Design the left half of a toy robot's gearbox, 200,000 a year. Datum: centre line and floor; x left, y rearward, mm.

The right half meets it at x = −2. Along x, at (y, z), run two crank hubs, 7 across, at (0, 70.5) and (0, 90.7); a 2 mm clutch shaft at (0, 80.6); and two fixed 2 mm gear pins, ending at x = 10, at (10.1, 80.6) and (12.5, 90.4). The gears, up to 16.5 across, end at x = 8.7 on the clutch shaft, and at 3.5 and −0.8 on the pins. Cranks sweep past from x = 11.5.

The motor (20.4 x 15.4 x 25.1, bosses 6.15) stands upright on z = 106.4, at x = −2, y = 12.5. Its two tags stand up at y = 4.9 and 20.1.

The case stands on a deck at z = 60.2 and is held on a post at (8.3, −14.4), top z = 70. It carries a board at x = 16.8 (holes y = 10, z = 106 and 131) and a lamp board at y = −17.5 (holes x = 0.8, z = 76 and 96). Five pairs of 0.9 mm leads run forward from the first board's plugs, at x = 19.75 and z = 106.5, 111.8, 117.1, 123.1 and 130.3, and must not pull on them. A jig's pins reach the crank gears through 1.4 mm holes in the case, at (y, z) = (−4.6, 73.15) and (−4.6, 93.35). The body turns about the centre line, on a 3.6 mm pivot ending at z = 137.

Each hub brings up to 40 N.

Shafts turn directly in the wall, and one moulding has to hold everything in line. PA6 is tough and bears well on steel and acetal, so the half is an injection moulding with 1.5 mm walls.

The outer face is at x = 11.3, which leaves the cranks 0.2 mm. The hubs turn in 7.2 mm bores: 40 N on 7 × 1.5 mm is 4 MPa. The gear pins sit in blind holes on bosses, and the clutch shaft in a 2.15 mm bore.

A bulkhead under the motor carries it. Half-round seats take its bosses, and two ribs bear on its flat side.

Gear centres depend on both halves agreeing. So three screw ears carry 4.2 mm spigots, 1.2 mm long, that enter the right half. The ears run into the wall at full width.

The waist pivot, the foot, and the posts for both boards are moulded on, which saves brackets.

The model, in FreeCAD:

```python
"""Left case."""

import math
import FreeCAD as App
import Part
from FreeCAD import Vector

DRAFT = 1
PIN_DRAFT = 0.6
THIN = 1.5  # the case's wall
PLAY = 0.2  # on the diameter of a running fit
GAP = 0.15  # the gears' end play, and on the diameter of the clutch shaft's bore
PILOT_D = 2.05
CLEAR_D = 2.9
SEAT = 2
SMALL_BOSS_D = 4.4
SMALL_PILOT_D = 1.75
LEAD_IN = 0.4
SPIGOT = 1.2
PIVOT_D, PIVOT_Z = 3.6, (134, 137)
PIN_D = 2
DECK_Z1 = 60.2
CENTRES = 10.1
CRANK_ANGLE = 60
LOWER_CRANK = (0, 70.5)
CLUTCH = (0, LOWER_CRANK[1] + CENTRES)
UPPER_CRANK = (0, CLUTCH[1] + CENTRES)
SECOND = (CENTRES, CLUTCH[1])
CROWN_ANGLE = 76
CROWN = (SECOND[0] + CENTRES * math.cos(math.radians(CROWN_ANGLE)), SECOND[1] + CENTRES * math.sin(math.radians(CROWN_ANGLE)))
CASE_IN, CASE_OUT, CASE_SPLIT, CASE_TOP = 9.8, 11.3, -2, 133.4
CASE_OUTLINE = [(-10.3, DECK_Z1), (10.3, DECK_Z1), (20, 72), (20, 82), (24.6, 87), (24.6, CASE_TOP), (0.5, CASE_TOP), (0.5, 101.2), (-10.3, 101.2)]
CASE_SCREWS, CASE_BOSS_X = [(-13.3, 86), (18, 64.8), (-2.5, 127)], 5  # each stands 3 off the wall
CASE_EAR_D, CASE_EAR_WAYS, CASE_SPIGOT_D = 6.4, (0, 140, 0), 4.2  # each ear runs into the wall at its full width, in this direction
CASE_FEET, CASE_FOOT_Z = {1: (8.3, -14.4), -1: (-15.3, 15)}, 70  # x, y of the screw that holds each half on the deck
CROWN_X = (-7, -5.3, -0.8)
SECOND_X = (-3.4, -0.9, 3.5)
CLUTCH_X = (0.3, 3, 4.4, 8.7)
GEAR_PIN_L = 20
CRANK_HUB_D = 7
TIMING_R = 5.3
TIMING_D = 1.4
MOTOR_Z = 106.4
MOTOR_FLATS = 15.4
MOTOR_BOSS_D = 6.15
MOTOR_TAGS = 15.2
BOARD_T = 1.2
LAMP_HOLES = 20
MAIN_HOLES = 25
MAIN_BOARD = Vector(16.8, 10, 118.5)
CHEST_LAMP = Vector(0.8, -17.5, 86)
SOCKETS = {"floor": (12, -1, 2), "chest": (6.7, -1, 2), "face": (1.4, -1, 2), "battery": (-4.6, -1, 3), "speaker": (-11.8, -1, 4), "motor": (-4.5, 1, 5)}
SOCKET_SIZE = (4.3, 5.5, 3.5)
WIRE_D = 0.9
COMB_T, COMB_SLOT, COMB_REACH = 1.4, 1.75, 1.6  # slotted ribs, each slot gripping a pair of leads; how far the teeth stand past them
CASE_COMB_X, CASE_COMB_Y = MAIN_BOARD.x + BOARD_T + SOCKET_SIZE[2] / 2, -10.7  # on the gearbox, in line with the plugs


def polar(radius, angle):
    return radius * math.cos(math.radians(angle)), radius * math.sin(math.radians(angle))


def taper(length, angle=DRAFT):
    return abs(length) * math.tan(math.radians(angle))


def rod(start, end, d, draft=0):
    """A round boss, peg or hole from start to end: d across at its end, and wider at its start by the draft."""
    way = Vector(*end) - Vector(*start)
    if draft:
        return Part.makeCone(d / 2 + taper(way.Length, draft), d / 2, way.Length, Vector(*start), way)
    return Part.makeCylinder(d / 2, way.Length, Vector(*start), way)


def rod_x(at, start, end, d, draft=0):
    """The same along x, at (y, z)."""
    return rod((start, *at), (end, *at), d, draft)


def rod_z(at, start, end, d, draft=0):
    """The same along z, at (x, y)."""
    return rod((*at, start), (*at, end), d, draft)


def pilot(mouth, end, d=PILOT_D):
    """A tapping screw's hole: d across at its mouth, and narrower inward by the core pin's draft."""
    return rod(mouth, end, d - 2 * taper(math.dist(mouth, end), PIN_DRAFT), PIN_DRAFT)


def funnel(mouth, way, d, size=LEAD_IN):
    """The lead-in of a hole of diameter d that runs from its mouth in that direction."""
    return Part.makeCone(d / 2 + size, d / 2 - 0.2, size + 0.2, Vector(*mouth), Vector(*way))


def dowel(start, end, d, size=LEAD_IN):
    """A peg or spigot with a chamfered end."""
    body = rod(start, end, d)
    return body.makeChamfer(size, [e for e in body.Edges if e.CenterOfMass.distanceToPoint(Vector(*end)) < 0.01])


def rib(axis, start, end, across, up, draft=DRAFT):
    """A block along "x", "y" or "z" that narrows by its draft from start to end; across and up are its spans on the other two axes, in order."""
    wires = []
    for level, inset in ((start, 0), (end, taper(end - start, draft))):
        a, b, c, d = across[0] + inset, across[1] - inset, up[0] + inset, up[1] - inset
        corners = [(a, c), (b, c), (b, d), (a, d), (a, c)]
        wires.append(Part.makePolygon([Vector(*{"x": (level, u, v), "y": (u, level, v), "z": (u, v, level)}[axis]) for u, v in corners]))
    return Part.makeLoft(wires, True, True)


def about(middle, size):
    return middle - size / 2, middle + size / 2


def case_wire(x, inset, draft):
    """The case's outline at x, moved in by the inset, rounded, and then moved in by the draft."""
    corners = [Vector(x, *at) for at in CASE_OUTLINE]
    arcs = []
    for i, corner in enumerate(corners):
        a = (corners[i - 1] - corner).normalize()
        b = (corners[(i + 1) % len(corners)] - corner).normalize()
        half = a.getAngle(b) / 2
        middle = (a + b).normalize()
        turn = 1 if b.cross(a).x > 0 else -1  # -1 at an inside corner
        tip = corner + middle * (turn * (inset + draft) / math.sin(half))
        radius = 2.4 - inset - turn * draft
        reach = radius / math.tan(half)
        arcs.append((tip + a * reach, tip + middle * (radius / math.sin(half) - radius), tip + b * reach))
    edges = []
    for i, arc in enumerate(arcs):
        edges.append(Part.LineSegment(arcs[i - 1][2], arc[0]).toShape())
        edges.append(Part.Arc(*arc).toShape())
    return Part.Wire(edges)


def case_body(inset):
    end = CASE_OUT - inset
    return Part.makeLoft([case_wire(CASE_SPLIT, inset, 0), case_wire(end, inset, taper(end - CASE_SPLIT, 0.7))], True, True)


def motor_saddles():
    """The half-round seats of the motor's two bosses, and the notches for its tags."""
    return [rod_z((CASE_SPLIT, CROWN[0]), MOTOR_Z - 3, CASE_TOP + 8, MOTOR_BOSS_D + 0.1),
            *(rod_z((CASE_SPLIT, y), MOTOR_Z + 5, CASE_TOP + 8, 3.4) for y in about(CROWN[0], MOTOR_TAGS))]


def socket_level(name):
    return MAIN_BOARD.z - SOCKETS[name][0]


def case_comb():
    """It grips the leads in front of the main board's plugs, and takes the pull and the bending off them."""
    levels = sorted(socket_level(name) for name, (_, edge, _) in SOCKETS.items() if edge < 0)
    top = CASE_COMB_X + COMB_REACH
    comb = rib("x", CASE_SPLIT, top, about(CASE_COMB_Y, COMB_T + 0.4), (levels[0] - 2.8, levels[-1] + 2.8), PIN_DRAFT)
    comb = comb.multiFuse([rib("x", CASE_SPLIT, MAIN_BOARD.x - 1.5, (CASE_COMB_Y, 1.2), about(z + 2, COMB_T + 0.2), PIN_DRAFT) for z in (levels[0], levels[2])])
    comb = comb.removeSplitter()
    return comb.cut([rib("x", top, CASE_COMB_X - WIRE_D / 2, about(CASE_COMB_Y, 2 * COMB_T), about(z, COMB_SLOT + 0.05), PIN_DRAFT) for z in levels])


def ear_wire(x, at, way, inset):
    centre, along, aside = Vector(x, *at), Vector(0, *polar(1, way)), Vector(0, *polar(1, way + 90))
    radius, reach = CASE_EAR_D / 2 - inset, 4 - inset
    a, b = centre + aside * radius, centre - aside * radius
    c, d = b + along * reach, a + along * reach
    return Part.Wire([Part.Arc(a, centre - along * radius, b).toShape(), Part.LineSegment(b, c).toShape(),
                      Part.LineSegment(c, d).toShape(), Part.LineSegment(d, a).toShape()])


def case_ears():
    inset = taper(CASE_BOSS_X - CASE_SPLIT)
    return [Part.makeLoft([ear_wire(CASE_SPLIT, at, way, 0), ear_wire(CASE_BOSS_X, at, way, inset)], True, True)
            for at, way in zip(CASE_SCREWS, CASE_EAR_WAYS)]


def timing_holes():
    y, z = polar(TIMING_R, CRANK_ANGLE + 90)
    return [(at[0] + y, at[1] + z) for at in (LOWER_CRANK, UPPER_CRANK)]


def lamp_pilots(out=1):
    return [rod((CHEST_LAMP.x, CHEST_LAMP.y - out, z), (CHEST_LAMP.x, CHEST_LAMP.y + 6, z), SMALL_PILOT_D) for z in about(CHEST_LAMP.z, LAMP_HOLES)]


side = 1

floor, wall = side * CASE_IN, side * CASE_OUT
ends = {CROWN: CROWN_X[-1] + GAP, SECOND: SECOND_X[-1] + GAP, CLUTCH: CLUTCH_X[-1] + GAP}
foot_x, foot_y = CASE_FEET[side]

adds = case_ears()
adds += [dowel((CASE_SPLIT, *at), (CASE_SPLIT - SPIGOT, *at), CASE_SPIGOT_D, 0.3) for at in CASE_SCREWS]  # they set the halves in line
adds.append(rib("x", CASE_SPLIT, CASE_OUT - 0.3, (foot_y - 3.2, -9), (CASE_FOOT_Z - 0.1, CASE_FOOT_Z + SEAT + 0.2), PIN_DRAFT))
adds.append(rib("x", CASE_SPLIT, CASE_BOSS_X - 1, (-2.9, 2.2), (CASE_SCREWS[-1][1] + 2.4, CASE_TOP + 0.1), PIN_DRAFT))  # carries the waist's upper pivot
adds.append(dowel((0, 0, CASE_TOP - 0.5), (0, 0, PIVOT_Z[1]), PIVOT_D, 0.4))
for z in about(CHEST_LAMP.z, LAMP_HOLES):
    adds.append(rib("x", CASE_SPLIT, 3.2, (CHEST_LAMP.y - 0.03, -9), about(z, SMALL_BOSS_D + 0.1), PIN_DRAFT))
adds += [rod_x((MAIN_BOARD.y, z), CASE_IN, MAIN_BOARD.x, SMALL_BOSS_D, DRAFT) for z in about(MAIN_BOARD.z, MAIN_HOLES)]
adds.append(case_comb())
part = case_body(0).multiFuse(adds).removeSplitter()
part = part.cut(case_body(THIN))

adds = [rib("x", floor, CASE_SPLIT, (1.2, 23.8), (MOTOR_Z - 1.7, MOTOR_Z - 0.05), PIN_DRAFT)]  # bulkhead under the motor
adds += [rod_x(at, floor, end, 4.4, DRAFT) for at, end in ends.items()]
adds += [rib("x", floor, CASE_SPLIT + MOTOR_FLATS / 2 + 0.1, about(y, 1.3), (MOTOR_Z + 3, MOTOR_Z + 21)) for y in about(CROWN[0], 9)]
part = part.multiFuse(adds).removeSplitter()

part = part.cut(motor_saddles())
part = part.cut([rod_x(at, CASE_SPLIT, side * (GEAR_PIN_L / 2 + 0.15), PIN_D + 0.02, PIN_DRAFT) for at in (CROWN, SECOND)])
part = part.cut([rod_x(CLUTCH, CASE_SPLIT, wall, PIN_D + GAP), *(rod_x(at, CASE_SPLIT, wall, CRANK_HUB_D + PLAY) for at in (LOWER_CRANK, UPPER_CRANK))])
part = part.cut([funnel((end, *at), (side, 0, 0), PIN_D + GAP) for at, end in ends.items()])
part = part.cut([rod_x(at, CASE_SPLIT, wall, TIMING_D) for at in timing_holes()])
part = part.cut([pilot((CASE_SPLIT - SPIGOT, *at), (CASE_BOSS_X, *at)) for at in CASE_SCREWS])
part = part.cut(rod_z((foot_x, foot_y), CASE_FOOT_Z - 1, CASE_FOOT_Z + 3, CLEAR_D))
part = part.cut(lamp_pilots())
part = part.cut([pilot((MAIN_BOARD.x, MAIN_BOARD.y, z), (CASE_IN + 1.1, MAIN_BOARD.y, z), SMALL_PILOT_D) for z in about(MAIN_BOARD.z, MAIN_HOLES)])

result = part.removeSplitter()
Part.show(result)
```
